Design the shaft of a drone's outrunner motor, for rotors that turn anticlockwise from above. Heights are from the motor's mounting face.

Two 6 × 15 × 5 mm ball bearings sit at -1.5 to 3.5 and 17 to 22; their inner rings are 8.9 mm across. A wave washer, 6.2 × 8.8 mm and 0.5 mm thick when fitted, preloads the upper one from above. The rotor's bell has a 6 mm bore from 24 to 34 and must not slip. The propeller, with a 6.1 mm bore, sits from 34 to 42 under a 0.5 mm washer and a right-hand M6 × 1 nut, drilled 12 mm deep.

Speed reaches 7,500 rpm and thrust 32 N upward; pins carry the torque from bell to propeller. Fitting forces must not pass through the balls, and the rotor must come out for service. There are 6 mm free under the lower bearing. Expect spray. Yearly need: 100.

Three fits on one axis govern this shaft, so it is turned from 303 stainless bar and both seats are ground. 303 cuts freely and stands spray.

The bearing length is 5.99 mm, so it slides through both inner rings by hand and no press force reaches the balls. The bell's seat is 6.03 mm, a 0.03 mm press.

Between them stands an 8.5 mm collar, from 22.5 to 24 mm. Its lower face presses the wave washer on the upper bearing. Its upper face stops the bell, so the nut clamps propeller and bell against it and not against the bearings. It is smaller than the inner ring and can't rub on the seal.

A 5 mm groove just under the lower bearing takes a removable clip, which carries the thrust. The wave washer adds its 10 N to the 32 N of thrust, so the groove sees 42 / 19.6 = 2.1 MPa.

The clip is 11 mm across. Straight on the bearing, it would overhang the 8.9 mm inner ring by about 1 mm all round and rub on the seal. So a flat spacer, 6.1 × 8.5 mm and 0.5 mm thick, sits between clip and inner ring, and the groove lies between -2.7 and -1.9 mm to make room for it. The foot, at -4.5 mm, leaves 1.8 mm of steel under the groove and takes 3 of the 6 mm that are free.

The top ends at 50 mm, which gives the nut 7.5 mm of thread and stays clear of its blind end.

The part in FreeCAD (millimetres):

```python
"""Motor shaft. The collar presses a wave washer on the upper bearing; the clip under the lower one takes the thrust."""

import FreeCAD as App
import Part
from FreeCAD import Vector

LEAD_IN = 0.4  # chamfer of bores and spigots
BEARING_BORE = 6  # ball bearing 696, with rubber seals and C3 play
JOURNAL_D = BEARING_BORE - 0.01  # g6: the shaft slides in, and no force goes through the balls
PILOT_H = 1.5
TUBE_TOP = 22
BELL_Z = 24
HUB_TOP = 34
COLLAR_D = 8.5
PRELOAD_WASHER = (8.8, 6.2, 0.5)  # a wave washer, 0.9 high when free: about 10 N on the bearings
COLLAR_Z = TUBE_TOP + PRELOAD_WASHER[2]
SHAFT_FOOT = -4.5
SHAFT_TOP = 50
SHAFT_PRESS = 0.03
CLIP_GROOVE_D = 5
CLIP_T = 0.7
CLIP_SPACER = (8.5, 6.1, 0.5)  # flat, on the inner ring: holds the clip off the lower bearing's seal
CLIP_GROOVE = (-PILOT_H - CLIP_SPACER[2] - CLIP_T, -PILOT_H - CLIP_SPACER[2] - CLIP_T + 0.8)
SHAFT_LOWER = [(BEARING_BORE / 2 - LEAD_IN, SHAFT_FOOT), (JOURNAL_D / 2, SHAFT_FOOT + LEAD_IN), (JOURNAL_D / 2, COLLAR_Z), (COLLAR_D / 2, COLLAR_Z)]
SHAFT_UPPER = [(COLLAR_D / 2, BELL_Z), ((BEARING_BORE + SHAFT_PRESS) / 2, BELL_Z), ((BEARING_BORE + SHAFT_PRESS) / 2, HUB_TOP - 1),
               (BEARING_BORE / 2, HUB_TOP - 0.5), (BEARING_BORE / 2, SHAFT_TOP - 0.7), (BEARING_BORE / 2 - 0.7, SHAFT_TOP)]


def post(d, z0, z1):
    """Upright cylinder from z0 to z1."""
    return Part.makeCylinder(d / 2, z1 - z0, Vector(0, 0, z0))


def outline(points):
    """A face through points on the XZ plane."""
    return Part.Face(Part.makePolygon([Vector(x, 0, z) for x, z in points + points[:1]]))


shaft = outline([(0, SHAFT_FOOT), *SHAFT_LOWER, *SHAFT_UPPER, (0, SHAFT_TOP)]).revolve(Vector(0, 0, 0), Vector(0, 0, 1), 360)
shaft = shaft.cut(post(COLLAR_D, *CLIP_GROOVE).cut(post(CLIP_GROOVE_D, *CLIP_GROOVE)))

result = shaft
Part.show(result)
```
